Oxygen at 8 bar and fuel gas at 1 bar enter a moving cutting machine here, and each must turn from a hose coming down from above into a shut-off valve on the machine's outer side. The deck below has two M5 threads, 44 mm either side of the centre. Hose nipples and valves all have M10 x 1 threads 8 mm long and seal on 14 mm copper rings; the valves are 24 mm across flats, have a coil that reaches 34 mm from their axis on one side, and must clear the deck. The gases must never mix, and oxygen forbids oil and parts that spark. One is fitted to each of 60 machines a year.

One block for both gases saves a second mounting, provided that solid metal parts them. Brass C360 doesn't spark, resists both gases and drills cleanly. It is sawn from drawn 35 mm square bar, 104 mm long, and the copper rings seal on the drawn faces without milling. The ports lie 25 mm either side of the centre, which leaves 40 mm of brass between the two gases. For each gas, one 9 mm hole comes from above and one from the side, both 20 mm deep, so they meet just past the block's middle and need no plugs. Threads are 10 mm deep for fittings of 8 mm. The side ports are 17.5 mm up, where a valve's hexagon, 13.9 mm to its corners, clears the deck. The coil would strike the deck as the valve is turned, so the valves are screwed in before the block is fitted, and end with their coils up. Two 5.5 mm holes take the screws. The block is degreased and leak-tested before it is fitted.

All four ports have the same thread and the block's two halves are shaped alike, so without marks an oxygen nipple and a fuel valve could be screwed into one bore, and oxygen would enter the fuel line. An O and an F, 5 mm high, are therefore stamped 0.3 mm deep on the top and on the valves' face, each 8 mm from the middle on its own gas's side. They end 10.5 mm from the middle at most, and a valve's hexagon comes no nearer to it than 11.1 mm, so rings and hexagons leave them in sight. The letters can't stop a wrong fitting from going in, so each nipple and valve is checked against its letter at the leak test.

The part in CadQuery (millimetres):

```python
"""Gas inlet."""

import cadquery as cq

CLEAR = {3: 3.4, 4: 4.5, 5: 5.5, 6: 6.6, 8: 9, 10: 11, 12: 13.5, 16: 17.5}
INLET = (35, 104, 35)
INLET_PORTS = (-25, 25)  # oxygen, then fuel
INLET_SCREWS = [(0, -44), (0, 44)]
INLET_BORE = 20
PORT = 10
PORT_DEPTH = 10
MARKS = (-8, 8)  # O and F, each on its own gas's side
MARK_H, MARK_LINE, MARK_DEPTH = 5, 0.8, 0.3

# The site's hoses come from above; the shut-off valves lie on the outer side.
# Both faces are upright as seen from the outer side, with local x along -Y.
TOP = cq.Plane(origin=(0, 0, INLET[2]), xDir=(0, -1, 0), normal=(0, 0, 1))
VALVES = cq.Plane(origin=(-INLET[0] / 2, 0, INLET[2] / 2), xDir=(0, -1, 0), normal=(-1, 0, 0))


def inlet_ports(face):
    """Blind holes that end in the drill's point, widened at the mouth."""
    drill = PORT - 1
    port = (
        cq.Workplane("XZ")
        .polyline([
            (0, 0),
            (PORT / 2, 0),
            (PORT / 2, -PORT_DEPTH),
            (drill / 2, -PORT_DEPTH),
            (drill / 2, -INLET_BORE),
            (0, -INLET_BORE - 0.3 * drill),
        ])
        .close()
        .revolve(360, (0, 0, 0), (0, 1, 0))
        .val()
    )
    return (
        cq.Workplane(face)
        .pushPoints([(-y, 0) for y in INLET_PORTS])
        .eachpoint(lambda loc: port.moved(loc), useLocalCoordinates=True)
    )


def mark_oxygen(face):
    """The O."""
    return (
        cq.Workplane(face)
        .center(-MARKS[0], 0)
        .circle(MARK_H / 2)
        .circle(MARK_H / 2 - MARK_LINE)
        .extrude(-MARK_DEPTH)
    )


def mark_fuel(face):
    """The F's stem, then its bars."""
    top_bar = (MARK_H - MARK_LINE) / 2
    return (
        cq.Workplane(face)
        .center(-MARKS[1], 0)
        .moveTo(-1.1, 0)
        .rect(MARK_LINE, MARK_H)
        .extrude(-MARK_DEPTH)
        .pushPoints([(0.2, top_bar), (0.2, 0)])
        .rect(2.6, MARK_LINE)
        .extrude(-MARK_DEPTH)
    )


part = (
    cq.Workplane("XY")
    .box(*INLET, centered=(True, True, False))
    .faces(">Z")
    .workplane()
    .pushPoints(INLET_SCREWS)
    .hole(CLEAR[5])
)

for face in (TOP, VALVES):
    part = part.cut(inlet_ports(face)).cut(mark_oxygen(face)).cut(mark_fuel(face))

result = part
```
